In a taping tool, masking tape makes a U-turn round a roller on a moving carriage, which keeps it tight. The roller turns freely on an upright stud.

- Tape is 12 to 25 mm wide. Its lower edge always runs at the same height, which is the datum, and must not wander down.
- The tape's back touches the roller, not its adhesive.
- Two ball bearings, 8 x 19 x 6 mm, stand on the stud from 6.5 to 18.5 mm above the datum. An end washer and an M4 screw on top hold their inner rings and go in from above.
- Below them the stud is 11 mm thick.
- The deck's lid is 7 mm below the datum, and a fixed plate comes within 21 mm of the axis.
- The tape pulls with about 30 N in all.
- 100 are needed each year.

The bearings sit 6.5 to 18.5 mm above the tape's lower edge, so their middle is at 12.5 mm, the middle of the widest tape. The roller only has to carry that load to them without tilting. Tape of 12 mm pulls at 6 mm, just below both bearings: of the 30 N, the lower one then takes 30 x 9.5 / 6 = 47.5 N and the upper one 17.5 N the other way, which is still little for bearings of this size.

I turn it from 303 stainless. Outside and bearing seat are cut in one chucking, so the tape runs true. The outside is 24 mm, which leaves a wall of about 2.5 mm round the 19 mm bearings. The seat opens upward, so bearings, washer and screw all go in from the top, and the screw stays below the rim. A shoulder with a 16 mm hole stops the outer rings and clears the 11 mm stud. It lies below the rings, so it cannot keep the roller from sliding down on them. Retaining compound does that: the seat is bored to 19.04 mm, and both outer rings are glued into it, down against the shoulder.

A flange of 29 mm, 2 mm thick, carries the tape's lower edge and stays 5 mm off the lid. There is no upper flange, because the upper edge moves with the tape's width. The back of the tape does not stick, so the steel stays bare.

The model, in CadQuery:

```python
"""Dancer roller. z = 0 is the underside of its flange, 2 mm below the datum, the tape's lower edge.

TAPE_Z (the middle of the widest tape) and DANCER_BEARING_Z (the underside of the bearings) are heights in the whole tool, where the datum is at 193.5.
"""

import cadquery as cq

LEAD_IN = 0.4
TAPE_Z, TAPE_W = 206, 25  # the widest tape; narrower tape keeps the same lower edge, which is the paint line
DANCER_BEARING_Z = 200
BEARING_D = 19
BEARING_SHOULDER_D = 16
ROLLER_D = 24
ROLLER_H = 32
ROLLER_FLANGE = 2
DANCER_FLANGE_D = 29
ROLLER_Z = TAPE_Z - TAPE_W / 2 - ROLLER_FLANGE

r, bore, shoulder, flange = ROLLER_D / 2, (BEARING_D + 0.04) / 2, DANCER_BEARING_Z - ROLLER_Z, DANCER_FLANGE_D / 2

# half section of (radius, z), revolved about Z
result = (
    cq.Workplane("XZ")
    .polyline([
        (BEARING_SHOULDER_D / 2, 0),
        (flange, 0),
        (flange, ROLLER_FLANGE - 0.5),
        (flange - 0.5, ROLLER_FLANGE),
        (r, ROLLER_FLANGE),
        (r, ROLLER_H - 0.5),
        (r - 0.5, ROLLER_H),
        (bore + LEAD_IN, ROLLER_H),
        (bore, ROLLER_H - LEAD_IN),
        (bore, shoulder),
        (BEARING_SHOULDER_D / 2, shoulder),
    ])
    .close()
    .revolve(360, (0, 0, 0), (0, 1, 0))
)
```
